- Job: closes the conveyor end of a palletizing cell's welded base frame and steadies a tube that ties the conveyor to it.
- Datum: the middle of this piece, at mid-height.
- Two frame rails, 80 mm square, butt against its inner side. Their centres are 260 mm to either side of the datum, and their outer faces are 600 mm apart. Tops and undersides must be flush, as a flat deck sheet lies on top.
- A 4 mm closing plate goes on each end, inside the 600 mm width.
- The tie, 30 mm in diameter, passes square through it, 26 mm to one side of the datum and 16 mm below it.
- Load: 500 N in any level direction through the tie, applied up to 247 mm outside the outer face and 156 mm above the tie's axis.
- Indoors, on a floor that is mopped.
- 40 a year.

The rails settle the section: 80 x 80 mm box tube in S235 lies flush with them above and below and needs no packing under the deck. With a 4 mm wall it is also closed against twist. The 500 N act about 140 mm above its axis, so 70 N m; over 2 x 76² x 4 mm³ that is 1.5 MPa. An open channel would twist far more under the same push.

It is sawn square to 592 mm, which leaves 4 mm at each end for the closing plates.

The only other feature is a 30.4 mm hole through both upright walls for the tie. The 0.4 mm lets the tie slide in after the frame is tacked, and is small enough for a fillet weld to close. Both walls are drilled in one line, so the tie is held at two places 76 mm apart and can't rock. The piece is welded in and powder coated with the frame.

The part in build123d (millimetres):

```python
"""Front tube. Z runs along it from the centre of one end, and Y points down; the brief's datum is at z = 296."""

from build123d import *

ALONG = (1, 0, 0)
CUT = Mode.SUBTRACT


def turned(*points):
    """A solid of revolution about Z from (radius, z) corners."""
    return Solid.revolve(Face(Wire.make_polygon([(r, 0, z) for r, z in dict.fromkeys(points)])), 360, Axis.Z)


def ring(outer, inner, z0, z1):
    return turned((inner / 2, z0), (outer / 2, z0), (outer / 2, z1), (inner / 2, z1))


def through(d, depth):
    return ring(d, 0, -depth, 0)


def facing(origin, way, x_way=None):
    """A place whose Z points the given way: the seat of a screw, the mouth of a hole, the end of a tube."""
    return Plane(origin, x_dir=x_way, z_dir=way).location


def box_tube(w, h, wall, length):
    """Welded rectangular tube along Z from 0, EN 10219."""
    with BuildPart(mode=Mode.PRIVATE) as tube:
        with BuildSketch():
            RectangleRounded(w, h, 2 * wall)
            RectangleRounded(w - 2 * wall, h - 2 * wall, wall, mode=CUT)
        extrude(amount=length)
    return tube.part


TUBE, TUBE_WALL, FRAME_LOW = 80, 4, 38
TUBE_Z = FRAME_LOW + TUBE / 2
FRAME_HALF = 300
WING_T = 4
TIE_HOLE = 30.4
TIE_Y = -26
TIE_Z = 62


def tie_place(length):
    """Where the conveyor's tie passes a tube that lies across the frame; the tube's Y points down."""
    return Vector(TUBE / 2, TUBE_Z - TIE_Z, length / 2 + TIE_Y)


END_L = 2 * (FRAME_HALF - WING_T)
length = END_L
pierced = True

with BuildPart() as tube:
    add(box_tube(TUBE, TUBE, TUBE_WALL, length))
    if pierced:
        add(through(TIE_HOLE, TUBE).moved(facing(tie_place(length), ALONG)), mode=CUT)

result = tube.part
```
